Solder tails under a mains power supply's board end 1.58 mm above an earthed aluminium floor. They carry up to 373 V and need 3 mm through open air, so something has to insulate the floor beneath them.

Take the floor's front left corner as datum, x right and y back. The floor is flat from x 3.04 to 120.96 and from the front edge to y 221.96, where the bends begin. These come through it:

- seven 4.2 posts at (91, 24), (44, 23), (10, 23), (77, 96), (21.5, 135), (9, 215) and (115, 215);
- four threaded collars, 5.52 across, at x 37 and 87, y 33.5 and 183.5, with cabinet screws rising inside them;
- a tongue in a front notch 11 wide and 11 deep, centred on x 90.5.

The floor can reach 95 °C. The part must stay put while the board is lowered in. Quantity: 100,000 a year.

With 1.58 mm under the tails and 3 needed in air, a solid barrier has to cover the floor. I use flame-retardant polycarbonate film, 0.4 thick, which leaves 1.18 below the tails. Polycarbonate softens near 145 °C, well above the floor's 95.

The outline is flat, so a steel-rule die cuts it. An adhesive back holds it down during assembly, and the posts locate it through 4.4 holes, 0.1 clear all round.

The sheet starts 3.1 in from the sides and stops 3.1 short of the rear. That keeps it just off the bends, where a stiff film would lift. At the front it runs to the floor's edge and follows the notch, so the tongue stays free.

The four collar holes are 6 across, which lets the sheet drop over the 5.52 collars and lie flat. The narrowest strip left, beside the rear posts, is 3.7 wide, enough for the die to cut without tearing.

The part in build123d (millimetres):

```python
"""Insulating sheet."""

from build123d import *

SIDES = (-1, 1)
WIDTH = 124
LENGTH = 225
CORNER_R = 0.8
NOTCH_X, NOTCH_W, NOTCH_DEPTH = 90.5, 11, 11
FLOOR_MOUNTS = [(WIDTH / 2 + s * 25, y) for s in SIDES for y in (33.5, 183.5)]  # M4 on 150 x 50
POSTS = [(91, 24), (44, 23), (10, 23), (77, 96), (21.5, 135), (9, 215), (115, 215)]  # the first is the earth
POST_D = 4.2
MOUNT_CLEAR = 6  # drops over the 5.52 collars for the cabinet's screws
SHEET_T, SHEET_INSET = 0.4, 3.1

with BuildPart() as sheet:
    with BuildSketch() as outline:
        with Locations((SHEET_INSET, 0)):
            Rectangle(WIDTH - 2 * SHEET_INSET, LENGTH - SHEET_INSET, align=Align.MIN)
        with Locations((NOTCH_X, 0)):
            Rectangle(NOTCH_W, 2 * NOTCH_DEPTH, mode=Mode.SUBTRACT)
        fillet(outline.vertices(), CORNER_R)
        with Locations(POSTS):
            Circle(POST_D / 2 + 0.1, mode=Mode.SUBTRACT)
        with Locations(FLOOR_MOUNTS):
            Circle(MOUNT_CLEAR / 2, mode=Mode.SUBTRACT)
    extrude(amount=SHEET_T)

result = sheet.part
```
